Design one blade of a two-bladed folding propeller that turns anticlockwise, seen from above. The propeller measures 381 mm over the tips and has a pitch of 132 mm. The blade swings on a plain 6 mm boss, 22 mm from the shaft's axis and parallel to it, by up to 120° each way; the pull of rotation spreads it. Between the two hub plates it has 5.6 mm of height, of which two plastic washers and a wave washer take 1.6 mm. At 7,000 rpm it pulls on its boss with 525 N and lifts 12.5 N. Rental crews knock blades against cases and grass, so they are replaced often. A year's production takes 24,000, before spares.

Blades get broken, so they must be cheap and alike: glass-filled nylon, injection moulded from the root so that the fibres run along the blade, in the direction of the pull.

The root is a 13 mm disc, 4 mm thick, which fills the height left by the washers. Its eye is 6.2 mm and swings freely on the boss. The section beside the eye is (13 - 6.2) x 4 = 27 mm², so 525 N makes 19 MPa there.

From the root a thick shank widens to a 35 mm chord 55 mm from the pivot, then tapers to 8 mm at the tip. Thickness falls from 3.6 to 1.2 mm, which puts the material where the pull is greatest. The twist follows the 132 mm pitch: about 15° at the widest chord and 6° at the tip. The nose is round, and the trailing edge keeps 0.5 mm so that the melt fills it.

CAD program (FreeCAD, mm):

```python
"""CCW propeller blade."""

import FreeCAD as App
import Part
from FreeCAD import Vector
from math import atan, pi, tan

PROP_D, PROP_PITCH, BLADE_X = 381, 132, 22
BLADE_ROOT_R = 6.5
BLADE_ROOT_T = 4
BLADE_LAND = 0.5
SHANK_LAND = 1.8
BLADE_EYE_D = 6.2
BLADE_ROWS = [(2, 11, 3.6, 0, 0), (9, 11, 3.6, 0, 0), (17, 14, 3.4, 0.1, 0.3), (27, 24, 3, 0.5, 0.75), (40, 33, 2.8, 0.9, 1), (55, 35, 2.6, 1, 1), (75, 33, 2.3, 1, 1),
              (100, 28, 2, 0.8, 1), (125, 23, 1.7, 0.6, 1), (146, 18, 1.5, 0.5, 1), (160, 13.5, 1.3, 0.35, 1), (PROP_D / 2 - BLADE_X, 8, 1.2, 0.1, 1)]
AEROFOIL = [(0.04, 0.54, 0.19), (0.16, 0.91, 0.64), (0.36, 0.98, 0.99), (0.64, 0.8, 0.84), (0.9, 0.33, 0.3), (1, 0, 0)]  # shares of chord from the nose, thickness and camber


def blade_rise(x, share):
    """Slope of the chord at x from the pivot."""
    return tan(share * atan(PROP_PITCH / (2 * pi * (x + BLADE_X))))


def blade_section(x, chord, thickness, camber, share):
    """From the trailing edge round the nose and back. The shank keeps a thick edge."""
    land = BLADE_LAND + (1 - share) * (SHANK_LAND - BLADE_LAND)

    def point(aft, full, bow, side):
        y = (0.5 - aft) * chord
        return Vector(x, y, y * blade_rise(x, share) + bow * camber + side * (full * thickness + aft**2 * land) / 2)

    rows = [*[(*row, -1) for row in AEROFOIL[::-1]], (0, 0, 0, 0), *[(*row, 1) for row in AEROFOIL]]
    skin = [point(*row) for row in rows]
    curve = Part.BSplineCurve()
    curve.interpolate(Points=skin, Parameters=[side * aft**0.5 for aft, _, _, side in rows])
    return Part.Wire([curve.toShape(), Part.makeLine(skin[-1], skin[0])])


blade = Part.makeLoft([blade_section(*row) for row in BLADE_ROWS], True, False, False, 8)
root = Part.makeCylinder(BLADE_ROOT_R, BLADE_ROOT_T, Vector(0, 0, -BLADE_ROOT_T / 2))
root.rotate(Vector(0, 0, 0), Vector(0, 0, 1), 180)
eye = Part.makeCylinder(BLADE_EYE_D / 2, 2 * BLADE_ROOT_T, Vector(0, 0, -BLADE_ROOT_T))

result = blade.fuse(root).cut(eye)
Part.show(result)
```
